- The still centre of a conveyor roller's ball bearing. Its outer end also spaces the roller from the rail.
- Datum: the ball plane, outward positive.
- Balls: fourteen of 4 mm on an 18.5 mm circle. They alone locate this part endwise. Leave 0.06 mm of play under a centred ball.
- Axle: 7.96 to 8.00 mm, must slide freely through.
- Rail: this part's outer face meets it, and belongs at +10.5 mm.
- Inner face at −10.5 mm: takes either the axle's stop, two ears 12.6 mm across, or a spring of 8.7 mm bore and 10.5 mm outside, at up to 17 N.
- A shield and two track rings turn round it, all with 17.5 mm holes, up to +8 mm. They shift 0.15 mm sideways and tilt 0.8°. Keep 1 mm grit out.
- Load: 250 N, nearly all on one ball.
- Dry halls, no grinding, 100,000 a year.

The ball track needs a hard skin, and the outer end is exposed. I turn the part from 16MnCr5 bar, case harden it and zinc plate it.

The two end faces fix a length of 21 mm, with the groove exactly midway. Both ends are therefore alike, and the part can't go in backward.

The groove has a 2.1 mm radius, close round a 2 mm ball radius to spread the load. Its bottom lies at 14.38 mm diameter, which gives the 0.06 mm of play. Contact pressure is estimated at 2700 MPa, to be tested. About 3.1 mm of wall remains under the groove.

An 8.2 mm bore, left as drilled, slides on the axle. The 16.5 mm outside leaves 0.5 mm to the turning parts, enough for their shift and tilt without letting 1 mm grit in. With chamfers of 0.8 mm outside and 0.2 mm in the bore, the end faces stay flat from 8.6 to 14.9 mm, wide enough for ears and spring.

The part in build123d (millimetres):

```python
"""Inner race. Grooved sleeve, alike at both ends; the outer end is the hub that meets the rail."""

from build123d import *

BALL_D = 4
BALL_CIRCLE = 18.5
BALL_PLAY = 0.06  # to each track
GROOVE_R = 2.1  # inner track
HUB_D, HUB_TOP, HUB_CHAMFER = 16.5, 10.5, 0.8
HUB_BORE, BORE_CHAMFER = 8.2, 0.2  # sliding fit on the axle
GROOVE_CENTRE = (BALL_CIRCLE - BALL_D) / 2 - BALL_PLAY + GROOVE_R

with BuildPart() as race:
    with BuildSketch(Plane.XZ) as section:
        with Locations((HUB_BORE / 2, -HUB_TOP)):
            Rectangle((HUB_D - HUB_BORE) / 2, 2 * HUB_TOP, align=Align.MIN)
        chamfer(section.vertices().group_by(Axis.X)[-1], HUB_CHAMFER)
        chamfer(section.vertices().group_by(Axis.X)[0], BORE_CHAMFER)
        with Locations((GROOVE_CENTRE, 0)):
            Circle(GROOVE_R, mode=Mode.SUBTRACT)
    revolve(axis=Axis.Z)

result = race.part
```
